Inside a wafer robot's round housing, three 5 mm cables and a vacuum tube climb to a drag chain that follows the lift. This mast holds the chain's fixed end. Datum: the robot's axis and the top of its base plate.

- Base: two 6.6 mm holes at x = 105 and 127, y = 67.5 mm, with screw heads sunk from below.
- Chain: its end lies on a face at y = 57.5 mm that looks toward -y. Two M3 screws, 8 mm apart about x = 116 mm, 250 mm up.
- Two cable clamps, one M3 screw each at x = 101.5 mm: on the chain's side 273 mm up, on the far side 130 mm up. They hold the lines 7.5 mm off their face.
- The cables cross over the top with a bend radius of at least 17.5 mm.
- Room: beside the mast, the lift's moving parts reach x = 78 mm; the housing's inside is at radius 168.5 mm.
- The chain weighs 80 g and runs at 450 mm/s.
- Needed: 60 a year.

Everything this mast carries is screwed to two parallel faces, so a length of flat bar does the job. It is 40 × 20 mm aluminium 6061, sawn to 285 mm, drilled and tapped in a jig, tumbled and anodised. No face needs milling.

The 20 mm thickness comes from the cables. They lie 7.5 mm off each face, so they turn over the top on a diameter of 7.5 + 20 + 7.5 = 35 mm, which is the 17.5 mm radius asked for. A thinner bar would bend them more sharply.

Strength is no issue. Even a 20 N tug at the chain's end gives 20 × 250 / 2,667 = 1.9 MPa at the foot.

Two M6 threads, 18 mm deep, hold the foot from below. Being 22 mm apart, they also stop the mast from turning. The M3 threads are blind, so those on one face do not come out where lines run on the other. The bar ends 12 mm above the upper clamp's screw.

CAD program (build123d, mm):

```python
"""Chain mast. Its origin is the middle of its foot, which stands on the base plate at x = 116, y = 67.5 from the robot's axis.
ROBOT_CHAIN_AT and CHAIN_MAST_AT count from the robot's axis and the underside of that plate, 20 below the foot."""

from typing import NamedTuple
from build123d import *

Y = Vector(0, 1, 0)
Z = Vector(0, 0, 1)
HERE = Location()
ORIGIN = Vector(0, 0, 0)
CUT = Mode.SUBTRACT
FACING_FRONT = Rot(90, 0, 0)
UPRIGHT = FACING_FRONT * Rot(0, 0, 90)  # x points up, z to the front
OVER = Rot(180, 0, 0)
CAP = "ISO4762"
BUTTON = "ISO7380"
PITCH = {3: 0.5, 4: 0.7, 5: 0.8, 6: 1, 8: 1.25, 10: 1.5, 12: 1.75, 16: 2}


class Row(NamedTuple):
    """The screws of one fastening: their heads bear at points, and their shanks run along way through grip, then into the thread."""
    kind: str
    m: int
    length: int
    points: list
    way: Vector
    grip: float

    def moved(self, place):
        return self._replace(points=[point(place, p) for p in self.points], way=heading(place, self.way))


def point(place, p=ORIGIN):
    return (place * Pos(*p)).position


def heading(place, way):
    return point(place, way) - place.position


def grid(xs, ys, zs):
    """Every point with one of these x, y and z; a single number stands for itself."""
    xs, ys, zs = ([v] if isinstance(v, (int, float)) else v for v in (xs, ys, zs))
    return [Vector(x, y, z) for x in xs for y in ys for z in zs]


def both(half, middle=0):
    return (middle - half, middle + half)


class Loop(NamedTuple):
    """A hanging drag chain: x runs down its fixed leg, z across to the moving one."""
    r: float
    links: tuple  # in the fixed and in the moving leg

    def legs(self):
        return both(self.r, self.r + CHAIN[1] / 2)

    def bend(self):
        return self.links[0] * CHAIN_PITCH

    def end(self):
        return (self.links[0] - self.links[1]) * CHAIN_PITCH

    def bracket_at(self):
        return Pos(self.end() + CHAIN_PITCH / 2, 0, 2 * self.r + CHAIN[1] + CHAIN_GAP + CHAIN_WALL) * OVER


CHAIN = (34, 15)
CHAIN_ROOM = (25, 10)
CHAIN_PITCH = 20
CHAIN_GAP = 0.2
CHAIN_WALL = (CHAIN[1] - CHAIN_ROOM[1]) / 2
CHAIN_SCREWS = Row(BUTTON, 3, 8, grid(CHAIN_PITCH / 2, both(4), CHAIN_WALL), -Z, CHAIN_WALL)
ROBOT_BASE_T = 20
SPINE_Y = 135
ROBOT_LIFT = 330
LIFT_DRAWN = 100
ROBOT_RAIL_AT = [Pos(x, SPINE_Y, 275) * UPRIGHT for x in both(55)]
CHEEK_AT = [at * Pos(LIFT_DRAWN - ROBOT_LIFT / 2, 0, 0) for at in ROBOT_RAIL_AT]
ROBOT_LOOP, CHAIN_MAST = Loop(50, (7, 4)), (40, 20, 285)
ROBOT_CHAIN_AT = Plane((116, ROBOT_LOOP.r + CHAIN[1] / 2, CHEEK_AT[0].position.Z + ROBOT_LOOP.end() + CHAIN_PITCH / 2), -Z, -Y).location
CHAIN_MAST_AT = Pos(ROBOT_CHAIN_AT.position.X, ROBOT_CHAIN_AT.position.Y + CHAIN_MAST[1] / 2, ROBOT_BASE_T)
CHAIN_MAST_SCREWS = Row(CAP, 6, 25, grid(both(11), 0, -10), Z, 10)
CABLE_COMB, COMB_AT = (10, (-20, 14), 13), [ROBOT_CHAIN_AT * Pos(-13, 0, 0), ROBOT_CHAIN_AT * Pos(130, 0, -CHAIN_MAST[1]) * Rot(0, 180, 0)]  # length, span, height
COMB_SCREW = Row(CAP, 3, 20, grid(0, -14.5, CABLE_COMB[2]), -Z, CABLE_COMB[2])


def outline(corners, plane):
    """A sketch through corners (u, v) or (u, v, radius)."""
    with BuildSketch(plane) as sketch:
        Polygon(*[c[:2] for c in corners], align=None)
        for u, v, *radius in corners:
            if radius and radius[0]:
                fillet(sketch.vertices().sort_by_distance((u, v, 0))[0], radius[0])
    return sketch.sketch


def prism(corners, span, axis=Z, mode=Mode.ADD, at=HERE):
    """Extrudes corners over a span of the axis; they are (x, y) along Z, (x, z) along Y and (y, z) along X."""
    plane = Plane.XY if axis == Z else Plane.XZ if axis == Y else Plane.YZ
    sketch = outline(corners, Plane(at * Pos(axis * span[0]) * plane.location))
    extrude(sketch, span[1] - span[0], dir=heading(at, axis), mode=mode)


def rect(us, vs, r=0):
    return [(us[0], vs[0], r), (us[1], vs[0], r), (us[1], vs[1], r), (us[0], vs[1], r)]


def centred(w, h, r=0):
    return rect(both(w / 2), both(h / 2), r)


def rods(points, way, d, length, mode=Mode.ADD):
    with Locations(*[Plane(p, z_dir=way).location for p in points]):
        Cylinder(d / 2, length, align=(Align.CENTER, Align.CENTER, Align.MIN), mode=mode)


def drill(points, way, d, depth):
    rods(points, way, d, depth, CUT)


def tap(row, own=HERE, through=0):
    """Tapped holes for a row of screws: blind, or through that thickness."""
    row = row.moved(own.inverse())
    drill([p + row.way * row.grip for p in row.points], row.way, row.m, through or row.length - row.grip + 3 * PITCH[row.m])


w, t, high = CHAIN_MAST
with BuildPart() as mast:
    prism(centred(w, t), (0, high))
    tap(CHAIN_MAST_SCREWS)
    for row in (CHAIN_SCREWS.moved(ROBOT_CHAIN_AT), *(COMB_SCREW.moved(at) for at in COMB_AT)):
        tap(row, CHAIN_MAST_AT)

result = mast.part
```
